In a vacuum chamber, a round plate of 0.8 kg hangs under the lid on three supports. We need 60 supports a year.

Datum: the lid's underside. It has blind M6 threads, 12 deep, one for each support. The plate's upper face must hang 29 below the datum. The plate is 3 thick and is held from below by an M4 x 12 screw in each support. The plate comes off for cleaning; the supports may have to come out too, with no room for a spanner.

The chamber is meant to reach 3e-6 mbar and sees argon and oxygen plasma. Any air trapped behind a thread would leak out for hours. The plate is earthed through its supports. Nothing but its weight loads them.

The load is under 3 N each, so venting and handling decide the shape. I turn a 12 mm pillar in 304L, 29 long, with an M6 stud 10 long on top. The stud ends 2 short of the bottom of the lid's hole, so the pillar's shoulder seats first.

A 2.5 bore runs from end to end and meets a 2.5 cross hole, 9 below the lid. Air behind the stud leaves that way, and so does air above the plate's screw. The same cross hole takes a thin bar for turning the pillar, which saves spanner flats.

The lower end is tapped M4, 11 deep, for the 9 mm of screw that passes the plate. In the stud's relief only about 1 mm of wall is left round the bore, so it is tightened lightly.

The model, in build123d:

```python
"""Etch plate spacer."""

import functools
import math
from build123d import *

STEEL = "stainless steel"
SS304 = "stainless steel 304L"
PITCH = {3: 0.5, 4: 0.7, 5: 0.8, 6: 1, 8: 1.25, 10: 1.5, 12: 1.75, 16: 2}
ADD, CUT = Mode.ADD, Mode.SUBTRACT
CENTRE = [(0, 0)]


def level(axis, at):
    """The sketch plane square to an axis: (y, z), (x, z) or (x, y) lie in it."""
    return {"x": Plane.YZ.offset(at), "y": Plane.XZ.offset(-at), "z": Plane.XY.offset(at)}[axis]


def push(sketch, start, end, axis="z", mode=ADD, place=None):
    """Extrudes a sketch along an axis from start to end; place turns and shifts the feature."""
    place = place or Location()
    way = Vector(*(float(axis == a) for a in "xyz"))
    extrude(place * level(axis, start).location * sketch, amount=end - start, dir=(place * Pos(way)).position - place.position, mode=mode)


def rod(d, start, end, at=CENTRE, axis="z", mode=ADD, place=None, bore=0):
    with BuildSketch() as sketch:
        with Locations(*at):
            Circle(d / 2)
            if bore:
                Circle(bore / 2, mode=CUT)
    push(sketch.sketch, start, end, axis, mode, place)


def drill(d, start, end, at=CENTRE, axis="z", place=None):
    rod(d, start, end, at, axis, CUT, place)


def turned(*profile, mode=ADD):
    """Revolves an outline of (diameter, z) about z."""
    with BuildSketch(Plane.XZ) as sketch:
        Polygon(*[(d / 2, z) for d, z in profile], align=None)
    revolve(sketch.sketch, Axis.Z, mode=mode)


def stud(m, shoulder, tip, pitch=None):
    """The outline of a male thread from its shoulder on: relief, thread and chamfer."""
    pitch, way = pitch or PITCH[m], math.copysign(1, tip - shoulder)
    root, relief = round(m - 1.4 * pitch, 1), way * math.ceil(1.6 * pitch)
    return [(root, shoulder), (root, shoulder + relief), (m, shoulder + relief), (m, tip - way * (m - root) / 2), (root, tip)]


PIECES = {}


def listed(name, entry):
    def enter(make):
        make = functools.cache(make)
        make.piece, PIECES[name] = name, entry
        return make
    return enter


def made(name, material, finish, **more):
    return listed(name, {"folder": name.lower().replace(" ", "_"), "material": material, "finish": finish, **more})


def threads(d, start, end, at=CENTRE, male=False, pitch=None, axis="z"):
    point = lambda p, s: list(level(axis, s).from_local_coords(p))
    return [{"male": male, "d": d, "pitch": pitch or PITCH[d], "from": point(p, start), "to": point(p, end)} for p in at]


ETCH_DROP = 29
SPACER_D = 12
SPACER_STUD, SPACER_TAP, SPACER_VENT, SPACER_VENT_Z = 10, 11, 2.5, 20


@made("Etch plate spacer", SS304, STEEL, threads=threads(6, ETCH_DROP + 2, ETCH_DROP + SPACER_STUD, male=True))
def make_etch_plate_spacer():
    """Screws into the lid's blind hole. Its bore and cross hole vent that hole, and the cross hole takes a tommy bar.
    z = 0 is its lower end, on the hung plate's upper face; the lid's underside is z = 29"""
    tip = ETCH_DROP + SPACER_STUD
    with BuildPart() as p:
        turned((0, 0), (SPACER_D, 0), (SPACER_D, ETCH_DROP), *stud(6, ETCH_DROP, tip), (0, tip))
        drill(4, 0, SPACER_TAP)
        drill(SPACER_VENT, 0, tip)
        drill(SPACER_VENT, -SPACER_D, SPACER_D, [(0, SPACER_VENT_Z)], "x")
    return p.part


result = make_etch_plate_spacer()
```
